- Holds paint under a spray gun and is the foot it stands on. 20,000 a year.
- At least 0.95 litre at the brim; light.
- Datum: the rim, measured downward. Room: 180 mm.
- Lid: Ø64.5 bore reaching 17.5 mm down, with a right-hand thread groove of 5 mm pitch, 1.3 mm deep, 1.4 mm wide at its bottom, 45° flanks. The rim presses a soft gasket, Ø57 to 67.
- Suction strainer: Ø9, its end 149 mm down and 45 mm off the axis. The cup may stop at any angle, and little paint should be left behind.
- Air at 3.5 bar, proof 5.25, which loads the thread with 1.7 kN.
- The rest of the gun, about 0.5 kg, centres within 40 mm of the axis.
- Thinners; wet hands.

At 20,000 a year a spun cup needs mandrels and rollers but no set of drawing dies, and 5052 aluminium is soft enough to spin and neck. The wall is 1.5 mm thick and polished, and the cup weighs about 240 g.

At 110 mm across and 155 mm tall it holds about 1.08 litres. The neck is 64 mm outside. Its thread is rolled into the wall as a ridge 1.3 mm high, 3.5 turns long, so no metal is cut away where 1.7 kN passes.

The floor is domed, which drains paint into a gutter round the edge. Because the gutter runs all round, the strainer finds it at any angle, about 4.5 mm above the bottom. The gutter is also the foot, 49 mm in radius, wider than the gun's 40 mm offset.

A fine knurl near the base helps wet hands.

Aluminium bears common thinners, but chlorinated ones, such as methylene chloride, can react with it violently and burst a cup under pressure. The gun's manual must forbid them.

The floor is the weak spot: about 120 MPa estimated at proof. It must keep its hardness from spinning, and that has to be tested.

The model, in CadQuery:

```python
"""Cup. Its foot stands at z = 0 and z points up; the rim, from which the brief measures down, is at z = 155."""

import cadquery as cq
from math import cos, sin, tan, tau

cup_d, cup_h, shoulder_z, cup_band = 110, 155, (106, 127.5), (6, 11)
cup_wall, cup_dome, cup_neck = 1.5, 16, 64
cup_pitch = 5
cup_turns = 3.5
ridge_z = 133
ridge_h = 1.3
ridge_crest = 1.4
cup_knurl = (cup_d, 200, 0.25)


def flutes(d, count, depth):
    """Section of a straight knurl."""
    tooth = ((-0.12, 0.02), (0.12, 0.02), (0.5, depth))  # share of a pitch, depth
    return [((d / 2 - low) * cos(a := tau * (k + share) / count), (d / 2 - low) * sin(a)) for k in range(count) for share, low in tooth]


def knurled(piece, knurl, band):
    """The piece with a knurl between the two heights of band."""
    ring = (
        cq.Workplane("XY", origin=(0, 0, band[0]))
        .circle(knurl[0] / 2 + 1)
        .polyline(flutes(*knurl))
        .close()
        .extrude(band[1] - band[0])
    )
    return piece.cut(ring)


def ridge(d, crest, z, turns, skip=0.0):
    """A right-hand ridge of the cup's thread on the diameter d, from the height z, less so many turns at each end."""
    r, foot = d / 2 - 0.2, crest / 2 + ridge_h + 0.2
    helix = cq.Wire.makeHelix(cup_pitch, cup_pitch * (turns - 2 * skip), d / 2)
    return (
        cq.Workplane("XZ")
        .polyline([(r, -foot), (d / 2 + ridge_h, -crest / 2), (d / 2 + ridge_h, crest / 2), (r, foot)])
        .close()
        .sweep(cq.Workplane(obj=helix), isFrenet=True)
        .rotate((0, 0, 0), (0, 0, 1), 360 * skip)
        .translate((0, 0, z + skip * cup_pitch))
    )


def cup_line(out=0.0):
    """The rounded corners (start, middle, end) of the inside of the cup's wall, from its domed floor to the rim, moved out by so much."""
    r, neck = cup_d / 2 - cup_wall, cup_neck / 2 - cup_wall
    points = [cq.Vector(*p) for p in ((0, cup_dome), (26, cup_dome), (45, cup_wall), (r, cup_wall), (r, shoulder_z[0]), (neck, shoulder_z[1]), (neck, cup_h))]
    corners = []
    for before, p, after, radius in zip(points, points[1:], points[2:], [55, 4.5, 4.5, 8, 6]):
        d1, d2 = (p - before).normalized(), (after - p).normalized()
        n1, n2 = cq.Vector(d1.y, -d1.x), cq.Vector(d2.y, -d2.x)
        half = d1.getAngle(d2) / 2
        start = p - d1 * (radius * tan(half)) + n1 * out
        middle = p + (d2 - d1).normalized() * (radius / cos(half) - radius) + (n1 + n2).normalized() * out
        end = p + d2 * (radius * tan(half)) + n2 * out
        corners.append((start, middle, end))
    return corners


def cup_shell():
    """The cup before its thread is rolled."""
    section = cq.Workplane("XZ").moveTo(0, cup_dome)
    for start, middle, end in cup_line():
        section = section.lineTo(start.x, start.y).threePointArc((middle.x, middle.y), (end.x, end.y))
    section = section.lineTo(cup_neck / 2 - cup_wall, cup_h).lineTo(cup_neck / 2, cup_h)
    for start, middle, end in reversed(cup_line(cup_wall)):
        section = section.lineTo(end.x, end.y).threePointArc((middle.x, middle.y), (start.x, start.y))
    cup = section.lineTo(0, cup_dome - cup_wall).close().revolve(360, (0, 0, 0), (0, 1, 0))
    return knurled(cup, cup_knurl, cup_band)


cup = (
    cup_shell()
    .union(ridge(cup_neck, ridge_crest, ridge_z, cup_turns))
    .cut(ridge(cup_neck - 2 * cup_wall, ridge_crest - 0.9, ridge_z, cup_turns, skip=0.01))
)

result = cup
```
